This part keeps a motor's copper coils off the stator iron, one piece in each slot, 600,000 a year.

Take the motor axis as z and the slot's centre line as x. The teeth on either side stand at ±15° and are 5.6 mm wide. Measured along their centre lines, the slot's room runs from 21.5 to 33 mm. It opens to the 41 mm bore through a mouth 2.4 mm wide. Its corners have 0.25 mm radii. The iron is 43.75 mm long, and beyond each end the coils lie on supports 3 mm high. On both ends of each tooth a plastic cheek, 8.8 mm wide and 5 mm high, stands between the bore and the coil. The needle passes between neighbouring cheeks.

Two coils share the slot. They are wound in place by a 1.6 mm needle that comes through the mouth. Leave at least 2 mm of surface between copper and bare iron everywhere. The motor runs from a 200 V class inverter, and the copper may reach 130 °C.

One unbroken film goes round the whole slot, so there is no joint for a spark to find. It is 0.2 mm polyester laminate faced with aramid paper, a class F material good for 155 °C. It is cut flat from the roll and folded hot, with 0.2 mm inside radii at the bends.

The film is 48.75 mm long and so runs 2.5 mm past each end of the iron. That meets the 2 mm distance and stays below the 3 mm supports.

At the mouth the film ends in two flaps. During winding they line the opening and leave 2.0 mm for the 1.6 mm needle within the iron. Past its ends the needle does not fit between cheeks 8.8 mm wide: they stand 1.86 mm apart at the bore, and two layers of film leave 1.46 mm, which is 0.14 mm too little. The cheeks' designer is therefore asked to narrow them to 8.2 mm, as the coils can't be wound otherwise; they then stand 2.48 mm apart and leave the needle 2.08 mm. The film suits them without a change. Afterwards the flaps are tucked back over the coils and reach to x = 25 mm, about 3 mm in from the mouth's inner end. Copper beside the mouth is then covered as well.

The part in build123d (millimetres):

```python
"""Slot liner. One unbroken film round the slot on +x. Its flaps line the mouth while the needle winds, and are then tucked back over the coils."""

import math
from build123d import *

TEETH = 12
TOOTH_ANGLE = 360 / TEETH
SHEET, SHEETS = 0.35, 125
STACK = SHEET * SHEETS
TOOTH_W = 5.6
SHOE_AT = 21.5
YOKE_AT = 33
LINER, LINER_R, CREEPAGE = 0.2, 0.2, 2.5  # the film runs on by the creepage past both ends of the stack, and round the coil at the slot's mouth
COIL_GAP = 1.9


def turned(point, angle):
    c, s = math.cos(math.radians(angle)), math.sin(math.radians(angle))
    return (point[0] * c - point[1] * s, point[0] * s + point[1] * c)


def lean(height, angle):
    return height * math.tan(math.radians(angle))


def slot_wall(inset, mouth, tip, radius):
    """The corners round the slot on +x, so far inside the iron. Both ends run from the mouth into the slot, to x = tip."""
    half = TOOTH_ANGLE / 2
    shoe, yoke, flank, cos = SHOE_AT + inset, YOKE_AT - inset, TOOTH_W / 2 + inset, math.cos(math.radians(half))
    side = [(tip, -mouth / 2), (shoe / cos - lean(mouth / 2, half), -mouth / 2, radius), (*turned((shoe, flank), -half), radius), (*turned((yoke, flank), -half), radius)]
    return [*side, (yoke / cos, 0, radius), *[(x, -y, *r) for x, y, *r in side[::-1]]]


LINER_L, FLAP_TIP = STACK + 2 * CREEPAGE, SHOE_AT + 1 + CREEPAGE
LINER_OUTSIDE = slot_wall(0, COIL_GAP - 2 * LINER, FLAP_TIP, LINER_R + LINER)
LINER_OUTLINE = LINER_OUTSIDE + slot_wall(LINER, COIL_GAP, FLAP_TIP, LINER_R)[::-1]


def figure(points, plane=Plane.XY):
    """A face through the points; a third number rounds that corner."""
    corners = [point[:2] for point in points]
    clockwise = sum(a[0] * b[1] - a[1] * b[0] for a, b in zip(corners, corners[1:] + corners[:1])) < 0
    with BuildSketch(plane) as sketch:
        Polygon(*(corners[::-1] if clockwise else corners), align=None)
        for x, y, *radius in points:
            if radius:
                fillet(sketch.vertices().sort_by_distance((x, y, 0))[0], radius[0])
    return sketch.sketch


with BuildPart() as liner:
    extrude(figure(LINER_OUTLINE), LINER_L)

result = liner.part
```
